Design the cover for a cable opening at the back of a robot's wrist fork. It keeps dust and splashes (IP54) out of the room that holds two motors.

1. The opening is 50 mm across, in a flat wall. Measure from its centre and from the wall's face.
2. Four M5 threads lie on a 56 mm square about that centre.
3. The cover rests on four sleeves, 8 mm across, that hold it 4 mm off the wall. Soft foam fills the gap and pushes back lightly.
4. The wrist swings close by. Cover and screw heads, which are 2.8 mm high, must stay within 10 mm of the wall, 78 mm of height and 180 mm of width.
5. It must come off with a hex key.
6. We need 150 a year.

A flat plate is enough, since the only load is the foam's light push and the grip of four screws. I take 3 mm S355: 4 mm of sleeve, 3 of plate and 2.8 of screw head come to 9.8 mm, inside the 10 allowed.

The plate is 76 mm square. That covers the opening with 13 mm to spare at the middle of each side, gives the foam a band to seal on, and stays within the 78 mm height. Corners have 8 mm radii. Four plain 5.5 mm holes on the 56 mm square pass the M5 screws, with 10 mm from hole centre to edge.

It is laser-cut, tumbled to take off the sharp edges and painted against rust. There are no bends or threads.

CAD program (OpenSCAD, mm):

```openscad
// Throat plate. The origin is on the opening's centre line, at the plate's underside, 4 mm off the wall; z points away from the wall.

$fn = 96;

CLEARANCE = 5.5;  // M5, ISO 273 medium
// side of the square, thickness, spacing of the screws
THROAT_PLATE_W = 76;
THROAT_PLATE_T = 3;
THROAT_SCREW_PITCH = 56;
CORNER_R = 8;

module throat_outline(screw_d) {
    difference() {
        offset(r = CORNER_R)
            square(THROAT_PLATE_W - 2 * CORNER_R, center = true);
        for (x = [-1, 1], y = [-1, 1])
            translate([x, y] * THROAT_SCREW_PITCH / 2)
                circle(d = screw_d);
    }
}

linear_extrude(height = THROAT_PLATE_T)
    throat_outline(CLEARANCE);
```
